Our air shower has two blowers with 36 blades in each wheel, so we need 21,600 blades a year.

The blade joins a back disc, 1.52 mm thick, to a front ring, 1.21 mm thick. Both are DC01 sheet and stand 70 mm apart. Each has a slot of 5.2 × 1.21 mm for every blade, centred at radius 90 mm. The slot's outer end is set back 25° from radial, against the rotation. The blade may use the space from radius 85 to 105 mm.

The wheel turns at 2800 rpm, anticlockwise as seen from the front ring. It has to move 520 m³/h against 740 Pa, with only 31 m/s at its rim. Air enters through the eye, at radius 85 mm.

The air carries damp and some dust. The wheel is welded up from outside the disc and ring, then balanced, so blades must be alike in weight.

At 31 m/s a blade with a radial tip gives at most 1.2 × 31² = 1150 Pa, before slip and losses. Against the 740 Pa needed that is thin. I therefore cup the blade through a right angle, so that its tip points forward and throws the air faster than the rim. I expect about 810 Pa, to be tested.

The cup has a 6 mm inside radius and fills most of the ring's width, from radius 86.6 to 104.3 mm. The heel stays flat for 7.6 mm. The 5 mm tabs stand on this flat, so they fit straight slots. They are 1.52 and 1.21 mm long and end flush for welding.

The sheet is 0.91 mm DC01. A blade weighs 21.3 × 0.91 × 70 mm³ × 7.85 g/cm³ = 10.7 g and pulls with 88 N at speed. Each tab takes half, 44 / (5 × 0.91) = 10 MPa.

21,600 a year repay a stamping die, which also keeps the blades alike. Zinc plating follows on the welded wheel.

CAD program (FreeCAD, mm):

```python
"""Wheel blade."""

import math
import FreeCAD as App
import Part
from FreeCAD import Vector

THIN = 0.91
SKIN = 1.21
STIFF = 1.52
WHEEL_W = 70
BLADE_HEEL = -3.5
BLADE_KNEE = 11
BLADE_BEND = 6
BLADE_TIP = 10
TAB_W = 5


def make_wheel_blade():
    """Cupped through a right angle, so that heel and tip both point forward; it has a tab at each end.

    The origin is the middle of the disc's slot, at radius 90, on the disc's inner face.
    x runs outward along the slot, y from the ring to the disc, and z forward.
    """
    outer = BLADE_BEND + THIN
    cx, cz = BLADE_KNEE - outer, -THIN / 2 + outer  # centre of the bend

    def point(x, z):
        return Vector(x, -WHEEL_W, z)

    def bend(radius):
        mid = radius * math.sqrt(0.5)
        return Part.Arc(point(cx, cz - radius), point(cx + mid, cz - mid), point(cx + radius, cz)).toShape()

    section = Part.Wire([
        Part.makeLine(point(BLADE_HEEL, -THIN / 2), point(cx, -THIN / 2)),
        bend(outer),
        Part.makeLine(point(BLADE_KNEE, cz), point(BLADE_KNEE, BLADE_TIP)),
        Part.makeLine(point(BLADE_KNEE, BLADE_TIP), point(BLADE_KNEE - THIN, BLADE_TIP)),
        Part.makeLine(point(BLADE_KNEE - THIN, BLADE_TIP), point(BLADE_KNEE - THIN, cz)),
        bend(BLADE_BEND),
        Part.makeLine(point(cx, THIN / 2), point(BLADE_HEEL, THIN / 2)),
        Part.makeLine(point(BLADE_HEEL, THIN / 2), point(BLADE_HEEL, -THIN / 2)),
    ])
    blade = Part.Face(section).extrude(Vector(0, WHEEL_W, 0))
    tabs = Part.makeBox(TAB_W, SKIN + WHEEL_W + STIFF, THIN, Vector(-TAB_W / 2, -WHEEL_W - SKIN, -THIN / 2))
    return blade.fuse(tabs).removeSplitter()


result = make_wheel_blade()
Part.show(result)
```
